This part forms the floor and both ends of a small indoor rover's body (ten a year), between two 0.91 mm stainless side plates with inner faces 70.2 mm apart, under a 126 mm long tray that may pass on 100 N. From the middle of its underside (x left, y back, z up), the plates have 4.2 mm notches at y = ±6, ±18, ±30 along the bottom and z = 31.2, 37.2, 43.2 up each end; the tray lies at z = 47.7; gear motors lie crosswise at z = 17.7, y = −45 from the left plate and y = +45 from the right, each a 37 mm gearbox for 23 mm, then a 33 mm can. A battery 43.5 mm long in y sits mid-floor in a 12 × 0.8 mm strap, and behind the front end, at z = 41.7, are two sockets with 6 mm mouths at x = ±9.5 and M2.5 screw threads at x = ±17.5.

One strip can make floor and ends together, so I cut it by laser from 0.76 mm 304, which welds to the stainless plates, and roll two corners.

- Corners: outside radius 17.7 mm, centred on the motors. The inside radius of 16.94 mm leaves 0.44 mm round the 16.5 mm can.
- Windows: the gearbox radius is 18.5 mm, more than the corner holds. Each gearbox gets a window 23.7 mm wide, reaching 8.4 mm past the bend both ways. The gearbox cuts the sheet's inner face up to 7.4 mm past it, so about 1 mm stays free. The inner floor corner is rounded R2 to ease the stress there.
- Tabs: twelve a side, 4 mm wide, drop into the notches with 0.2 mm play. They square the body and mark each weld stitch.
- Strap: two 13 × 2 mm slots at the battery's edges.
- Front end: 6 mm holes match the socket mouths, and 2.9 mm holes clear the screws.

The model, in CadQuery:

```python
"""Tub wrap, standing on z = 0. AXLE_Z, TRAY_Z, SOCKET_Z and the heights in END_TABS count from the ground, which lies TUB_Z = 4.8 mm lower."""

import cadquery as cq

AXLE_Y = 45
TYRE_D = 31
AXLE_Z = TYRE_D / 2
GEARBOX_L = 23
MOTOR_OFFSET = 7
SHEET, PLATE = 0.76, 0.91  # wrap and tray; the side plates, which carry axles and switch
TUB_W, TUB_R = 72, 17.7
TUB_HALF, TUB_Z, TRAY_Z = AXLE_Y + TUB_R, AXLE_Z + MOTOR_OFFSET - TUB_R, 52.5
TUB_H, WRAP_W = TRAY_Z - TUB_Z, TUB_W - 2 * PLATE
WINDOW_W, WINDOW_PAST = GEARBOX_L + 0.7, 8.4  # the gearbox is fatter than the can and shows through the corner
WINDOW_R = 2  # the window's inner corner in the floor
TAB_W = 4
FLOOR_TABS, END_TABS = range(-30, 31, 12), (36, 42, 48)  # y along the floor, z up the end walls
SOCKET_X, SOCKET_Z, SOCKET_HOLE, BLOCK_SCREW_X = 9.5, 46.5, 6, 17.5
PACK = (51, 43.5, 29)  # six AA cells in two layers
STRAP_T = 0.8
STRAP_SLOT = (13, 2)


def tub_outline(inset=0):
    """The tub seen from the side, standing on its floor."""
    return (
        cq.Sketch()
        .push([(0, (TUB_H + inset) / 2)])
        .rect(2 * (TUB_HALF - inset), TUB_H - inset)
        .reset()
        .vertices("<Y")
        .fillet(TUB_R - inset)
        .reset()
    )


def tub_tabs():
    """The wrap's tabs seen from the side."""
    return (
        cq.Sketch()
        .push([(y, SHEET / 2) for y in FLOOR_TABS])
        .rect(TAB_W, SHEET)
        .reset()
        .push([(side * (TUB_HALF - SHEET / 2), z - TUB_Z) for side in (1, -1) for z in END_TABS])
        .rect(SHEET, TAB_W)
        .reset()
    )


wrap = cq.Workplane("YZ").placeSketch(tub_outline()).extrude(WRAP_W / 2, both=True)
wrap = wrap.cut(cq.Workplane("YZ").placeSketch(tub_outline(SHEET)).extrude(WRAP_W / 2, both=True))
wrap = wrap.union(cq.Workplane("YZ").placeSketch(tub_tabs()).extrude(TUB_W / 2, both=True))

window = TUB_R + WINDOW_PAST
window_cut = (
    cq.Workplane("XY")
    .center((WRAP_W - WINDOW_W) / 2, -(TUB_HALF - window / 2))
    .rect(WINDOW_W, window)
    .extrude(window)
    .edges("<X and >Y")
    .fillet(WINDOW_R)
)
wrap = wrap.cut(window_cut).cut(window_cut.rotate((0, 0, 0), (0, 0, 1), 180))

strap_slots = (
    cq.Workplane("XY")
    .rarray(1, PACK[1] + STRAP_T, 1, 2)
    .rect(*STRAP_SLOT)
    .extrude(SHEET)
)
wrap = wrap.cut(strap_slots)

socket_holes = (
    cq.Workplane("XZ", origin=(0, -TUB_HALF, SOCKET_Z - TUB_Z))
    .pushPoints([(-SOCKET_X, 0), (SOCKET_X, 0)])
    .circle(SOCKET_HOLE / 2)
    .pushPoints([(-BLOCK_SCREW_X, 0), (BLOCK_SCREW_X, 0)])
    .circle(2.9 / 2)
    .extrude(-SHEET)
)
wrap = wrap.cut(socket_holes)

result = wrap
```
